A robot's forearm tube ends in an open mouth, with a drive's circuit board and plugs behind it. This cover closes the mouth.

- The mouth is 114 mm across. In its rim are two M3 threads, 47.5 from the axis and 70° apart, on the side away from the arm's continuation.
- The arm continues beside the mouth; its flat face stands 40 from the axis.
- Looms rise about 20 above the rim and pass through that flat face, so the cover is open there.
- The wrist's drum, 56 in radius, turns about an axis 157 beyond the rim.
- It carries no load, but people may bump into it.
- It comes off for service, with a hex key from outside.
- 60 a year, with no money for a mould.

With no load and no mould, a PA12 shell printed from powder fits best; the rounded form and the screw tunnels cost nothing extra.

The dome continues the 114 mm tube and rises 48 mm, which covers the looms and stays 53 clear of the wrist's drum. Its end is rounded by 38 mm, so a person meets no sharp edge. The wall is 2.5 mm.

It is cut off flat at 39.5 from the axis. That leaves an even 0.5 seam to the arm and the opening for the looms. Two columns, 9 mm thick, stand on the threaded places. The screw heads sit only 4 mm above the rim, at the bottom of 6.4 mm tunnels, so short screws do and a key reaches them from outside.

CAD program (CadQuery, mm):

```python
"""Forearm dome. z runs along the tube's axis and out of its mouth, whose rim lies at z = 243; the arm continues at +x."""

import math
import cadquery as cq

CLEAR = {2: 2.2, 3: 3.4, 4: 4.5, 5: 5.5, 6: 6.6, 8: 9}
SINK = {3: 6, 4: 7.5, 5: 9, 6: 11, 8: 15}  # counterbores for ISO 4762 heads
SEAM_GAP = 0.5
CAP_WALL = 2.5
CAP_GRIP = 4
LUG_D = 9
FORE_END = 243
FORE_RS = (59, 57)
DOME_END, DOME_ROUND, DOME_FLAT, DOME_SCREW_R, DOME_ANGLES = 291, 38, 40, 47.5, (145, 215)


def polar(r, angle):
    return r * math.cos(math.radians(angle)), r * math.sin(math.radians(angle))


def around(d, angles):
    """Places on a bolt circle."""
    return [polar(d / 2, a) for a in angles]


def round_bars(d, z0, z1, places):
    return cq.Workplane("XY", origin=(0, 0, z0)).pushPoints(places).circle(d / 2).extrude(z1 - z0)


def dome_body(wall=0):
    return (
        cq.Workplane("XY", origin=(0, 0, FORE_END - wall))
        .circle(FORE_RS[1] - wall)
        .extrude(DOME_END - FORE_END)
        .faces(">Z")
        .edges()
        .fillet(DOME_ROUND - wall)
    )


places = around(2 * DOME_SCREW_R, DOME_ANGLES)
beyond_flat = cq.Workplane("YZ", origin=(DOME_FLAT - SEAM_GAP, 0, 0)).rect(600, 600).extrude(100)

dome = (
    dome_body()
    .cut(dome_body(CAP_WALL).cut(round_bars(LUG_D, 0, 300, places)))
    .cut(beyond_flat)
    .cut(round_bars(CLEAR[3], 0, 300, places))
    .cut(round_bars(SINK[3] + 0.4, FORE_END + CAP_GRIP, 300, places))
)

result = dome
```
